- Closes the service opening in the cast base of a ceiling-hung robot arm. A motor is changed through it.
- Datum: centre of the opening, which is 116 mm wide and 224 mm high with 15 mm corners.
- Round it is a flat machined seat, at least 151 mm wide. Above, a flange juts out 137 mm from the centre; below, the base ends at 134 mm.
- Six M5 threads lie in the seat, 67 mm to each side, at heights of 0 and ±122 mm.
- Dust and spatter must stay out (IP54).
- No load but its own weight; opened a few times in the arm's life.
- 60 a year.

Nothing pushes on this cover, so a flat plate is enough. It is laser-cut from 3 mm S235 with its six 5.5 mm holes in the same cut, then tumbled and painted.

It measures 150 x 260 mm, just inside the machined seat and clear of the flange above. That leaves 17 mm of contact beside the opening and 18 mm above and below, wide enough for a bead of sealant that runs round the screws. A moulded gasket would need its own tool for 60 covers a year.

The thickness matters for the seal: the screws are 122 mm apart along the sides, and a thinner sheet would bow more between them. The 8 mm corners leave no sharp points for a hand. Sealant has to be cleaned off and renewed at each opening, which is acceptable for so rare a job.

The part in build123d (millimetres):

```python
"""Base hatch."""

from build123d import *

def row(count, pitch):
    """Evenly spaced places about 0."""
    return [(k - (count - 1) / 2) * pitch for k in range(count)]


SIDES = (-1, 1)
CLEAR = {3: 3.4, 4: 4.5, 5: 5.5, 6: 6.6, 8: 9, 10: 11, 12: 13.5, 16: 17.5, 20: 22}
SHEET = 3.04
HATCH = (150, 260)
HATCH_SCREWS = [(s * 67, z) for s in SIDES for z in row(3, 122)]

with BuildPart() as hatch:
    with BuildSketch():
        RectangleRounded(*HATCH, 8)
        with Locations(*HATCH_SCREWS):
            Circle(CLEAR[5] / 2, mode=Mode.SUBTRACT)
    extrude(amount=SHEET)

result = hatch.part
```
